- Pushes the lowest cassette (28 mm along the push, 40 across) out of a stack, then ducks under the next one on the way back. No spring, no drive.
- Datum: pivot axis; push direction -x, z up.
- Carrier: a fork with a 3.4 mm slot and two 3 mm pins, at (0, 0) and (2, -6).
- Stack: underside at z 10, each cassette 6.2 high. The holder's back has a notch 23 wide, z 8 to 15.
- At home the carousel's axis is at x 34; the holders' backs pass 43.5 mm from it. The foot of its column, z -5 to 1, reaches 18 mm from it.
- Past the holder the cassette runs on two ledges at z 8.5, with a gap of 12 mm between them for the fork.
- At the stroke's end the pivot is 34 mm from a wall, and the cassette must lie within 29 mm of that wall.
- Push 15 N, 20 N at a jam, perhaps at one end of the contact.
- 200 a year.

The stroke's end fixes the pushing face: it must stand between x -5 and -6, or the cassette is left hanging or squeezed. I put it at -5.3.

A 20 mm wide blade keeps the cassette square and fits the 23 mm notch. At home its corners are 40.6 mm from the carousel's axis, clear of the holders. It ends at z 13, well under the second cassette at 16.2.

The blade is 1.5 thick and 3.5 high. With 20 N on one tip, 8.5 mm out, it sees 170 / 1.31 = 130 MPa. Stainless 303 bears that and mills cleanly: body and one wing first, then the other wing in soft jaws.

The body is 3 mm thick. A curved slot round the second pin allows 56 degrees of fold and stops the pawl upright; at 20 N the pin takes about 41 N. The heavy tail behind the pivot rights it by weight, and folded it stays below z 10.

The part in build123d (millimetres):

```python
"""Feed pawl. It stands against its stop pin to push, and its wide blade keeps the cassette square; the stack drops on it behind the pivot.
On the way back it folds under the next cassette; at home it is clear of it, and its tail rights it.
It is drawn on its side: y here is the brief's z, and z runs across the push."""

import math
from build123d import *

DOWEL_D = 3
PAWL_T = 3
PAWL_FOLD = 56
PAWL_STOP = (2, -6)
PAWL_PLAY = 0.2
PAWL_FACE, BLADE_W, BLADE_T, BLADE_Z = -5.3, 20, 1.5, (9.5, 13)
PAWL_OUTLINE = [(PAWL_FACE, BLADE_Z[1]), (PAWL_FACE, -1), (-7.5, -3.5), (-7.5, -9), (5, -15), (16, -5), (4.5, 3.5), (1.5, 6), (1.5, 13.5), (PAWL_FACE + BLADE_T, BLADE_Z[1])]
PAWL_CORNERS = [0, 3.5, 3, 4, 4, 3, 0, 3.5, 0.5, 0]


def block(x0, x1, y0, y1, z0, z1, mode=Mode.ADD):
    """A box between two corners, in the open part."""
    with Locations(((x0 + x1) / 2, (y0 + y1) / 2, (z0 + z1) / 2)):
        Box(abs(x1 - x0), abs(y1 - y0), abs(z1 - z0), mode=mode)


def outline(points, radii=()):
    """A polygon whose corners are rounded by the radii, one for each point."""
    with BuildSketch() as shape:
        Polygon(*points, align=None)
        for point, r in zip(points, radii):
            if r:
                fillet(shape.vertices().sort_by_distance((*point, 0))[0], r)
    return shape.sketch if shape.sketch.faces()[0].normal_at().Z > 0 else Sketch([-shape.sketch.face()])


def pawl_slot(pin):
    radius, start = math.hypot(*PAWL_STOP), math.degrees(math.atan2(PAWL_STOP[1], PAWL_STOP[0]))
    slack = math.degrees(PAWL_PLAY / radius)
    with BuildSketch() as slot:
        SlotArc(CenterArc((0, 0), radius, start - PAWL_FOLD + slack, PAWL_FOLD - 2 * slack), pin + 2 * PAWL_PLAY)
    return slot.sketch


with BuildPart() as pawl:
    with BuildSketch():
        add(outline(PAWL_OUTLINE, PAWL_CORNERS))
        Circle(DOWEL_D / 2 + 0.025, mode=Mode.SUBTRACT)
        add(pawl_slot(DOWEL_D), mode=Mode.SUBTRACT)
    extrude(amount=PAWL_T / 2, both=True)
    block(PAWL_FACE, PAWL_FACE + BLADE_T, *BLADE_Z, -BLADE_W / 2, BLADE_W / 2)

result = pawl.part
```
